The steering servo sits in the middle of the rover, and its push has to turn a corner on the way to each front wheel. Please design the crank that does this, two per rover.

From the pivot as datum, one rod's ball stands 19 mm to the rear and the other 19 mm outboard, at right angles. Each ball is held by an M2 screw, with its seat on the crank's upper face. The two sides of the rover are mirrored.

The pivot is a fixed brass sleeve, 4.95 in diameter, with a 7 mm collar below and a 7 mm washer above, 3.4 mm apart.

At servo stall a rod pushes with 18 N. The crank swings 32° one way and 38° the other, dry and without maintenance. Slack here shows up as wander at the wheels.

I cut it by laser from 3 mm acetal. The material slides on brass without oil, and 3 mm leaves 0.4 of end play between collar and washer. The bore is reamed to 5 mm after cutting, because slack at the pivot reaches the wheels.

The two working arms taper from 10 mm wide at the pivot to 6.4 round the ball's screw. At stall the moment is 18 N x 19 mm = 342 N mm. Across the pivot, with the bore taken out of a 10 mm width, that makes about 8 MPa, so plastic is strong enough.

Both balls are at the same radius, so the crank turns the motion without changing its size. As the piece is flat and its working arms are alike, one pattern serves both sides when turned by a quarter.

Two further arms carry spare 2.2 mm holes at 11, 16 and 21 mm, and at 11 and 16.

The model, in build123d:

```python
"""Bell crank."""

import math
from build123d import *

ACETAL = 3
CLEAR = {2: 2.2, 3: 3.2}
BORE = 5
CRANK_ARM, CRANK_TIP = 19, 24


def hull(circles, grow=0):
    """What a taut band encloses round circles (x, y, r), listed counter-clockwise."""
    normals = []
    for (x0, y0, r0), (x1, y1, r1) in zip(circles, circles[1:] + circles[:1]):
        normals.append(math.atan2(y1 - y0, x1 - x0) - math.acos((r0 - r1) / math.hypot(x1 - x0, y1 - y0)))
    on = lambda c, a: (c[0] + (c[2] + grow) * math.cos(a), c[1] + (c[2] + grow) * math.sin(a))
    with BuildSketch() as s:
        with BuildLine():
            for k, c in enumerate(circles):
                wrap = (normals[k] - normals[k - 1]) % math.tau
                ThreePointArc(on(c, normals[k - 1]), on(c, normals[k - 1] + wrap / 2), on(c, normals[k]))
                Line(on(c, normals[k]), on(circles[(k + 1) % len(circles)], normals[k]))
        make_face()
    return s.sketch


def frame_at(point, z_dir=(0, 0, 1), x_dir=None):
    z_dir = Vector(z_dir).normalized()
    return Plane(point, x_dir or ((0, 0, 1) if abs(z_dir.X) > 0.9 else Vector(1, 0, 0) - z_dir * z_dir.X), z_dir).location


def holes(d, points, along=(0, 0, 1), reach=400):
    """Through holes in the part that is being built."""
    with Locations(*[frame_at(p, along) for p in points]):
        Cylinder(d / 2, reach, mode=Mode.SUBTRACT)


X = Vector(1, 0, 0)
Z = Vector(0, 0, 1)
lean = 0

with BuildPart() as p:
    for turn, reach in ((lean, CRANK_ARM), (90, CRANK_ARM), (180, CRANK_TIP - 3), (270, CRANK_TIP - 8)):
        extrude(Rot(0, 0, turn) * hull([(0, 0, 5), (reach, 0, 3.2)]), ACETAL, dir=Z)
    holes(BORE, [(0, 0)])
    holes(CLEAR[2], [(X * CRANK_ARM).rotate(Axis.Z, lean), (0, CRANK_ARM), *[(-x, 0) for x in (11, 16, 21)], *[(0, -y) for y in (11, 16)]])

result = p.part
```
